The drive sprocket of a rubber track pulls hard on the outer end of its bearing housing. This part passes that pull to a plate welded to the frame. The gearbox behind the housing is bolted down first, so the housing's exact place varies from machine to machine. The datum is the sprocket's axis; angles are from straight ahead.

- Housing: turned tube, 102 mm outside.
- Frame plate: flat, 12 mm thick, beside this part. It has three 20 mm holes at 82 mm radius: 20° up, 25° down and 70° down. They may be up to 2 mm off.
- Pull: 39 kN, about 25° below straight ahead.
- Round the back, the track's inside runs at 85 mm radius. Keep 20 mm from it, so that no stone is nipped.
- No shims at assembly. 100 a year.

The part has to find its own place and then hold by friction. It is a ring with a 102.1 mm bore that slides on the housing, and a lobe with three threaded holes lies against the plate. M16 bolts in the plate's 20 mm holes float 2 mm each way.

Tightened to 75 kN each, they grip with 3 × 75 × 0.2 = 45 kN against the 39 kN pull. The faces between ring and plate stay bare for that friction. The middle bolt lies on the line of pull, with one on either side.

Round the back the ring is 120 mm across, which keeps it 25 mm from the track. The lobe is rounded at 18 mm about each bolt.

The ring is 20 mm thick, so an M16 thread has 1.25 diameters of hold. The outline is laser-cut in S355, the bore is turned with 0.8 mm lead-in chamfers, and the holes are tapped.

CAD program (build123d, mm):

```python
"""Axle ring. It finds its own place on the housing of the bolted-down drive, and is then clamped to the saddle, which is the frame plate: no shims.
The faces between them are bare: three bolts of 75 kN grip with 45 kN, and the track pulls there with up to 39."""

import math
from build123d import *

THICK = 20
SADDLE_BOLT = 16
SADDLE_PCD = 164
SADDLE_ANGLES = (20, -25, -70)
RING_D, RING_EDGE = 120, 18  # axle ring: 25 mm clear of the track all round the sprocket
HOUSING_TUBE = 102


def polar(radius, degrees):
    return radius * math.cos(math.radians(degrees)), radius * math.sin(math.radians(degrees))


SADDLE_SPOTS = [polar(SADDLE_PCD / 2, angle) for angle in SADDLE_ANGLES]
RING_BORE, RING_LEAD = HOUSING_TUBE + 0.1, 0.8  # slides on the housing's turned tube

reach = SADDLE_PCD / 2
lean = math.degrees(math.acos((RING_D / 2 - RING_EDGE) / reach))
with BuildPart() as ring:
    with BuildSketch():
        Circle(RING_D / 2)
        first, last = SADDLE_ANGLES[0] + lean, SADDLE_ANGLES[-1] - lean
        normals = [first, *((a + b) / 2 for a, b in zip(SADDLE_ANGLES, SADDLE_ANGLES[1:])), last]
        rim = [Vector(spot) + Vector(polar(RING_EDGE, angle)) for spot, *pair in zip(SADDLE_SPOTS, normals, normals[1:]) for angle in pair]
        Polygon(polar(RING_D / 2, last), *rim[::-1], polar(RING_D / 2, first), align=None)
        with Locations(SADDLE_SPOTS):
            Circle(RING_EDGE)
            Circle(SADDLE_BOLT / 2, mode=Mode.SUBTRACT)  # M16
    extrude(amount=THICK)
    Hole(RING_BORE / 2)
    chamfer(ring.edges(Select.LAST).filter_by(GeomType.CIRCLE), RING_LEAD)

result = ring.part
```
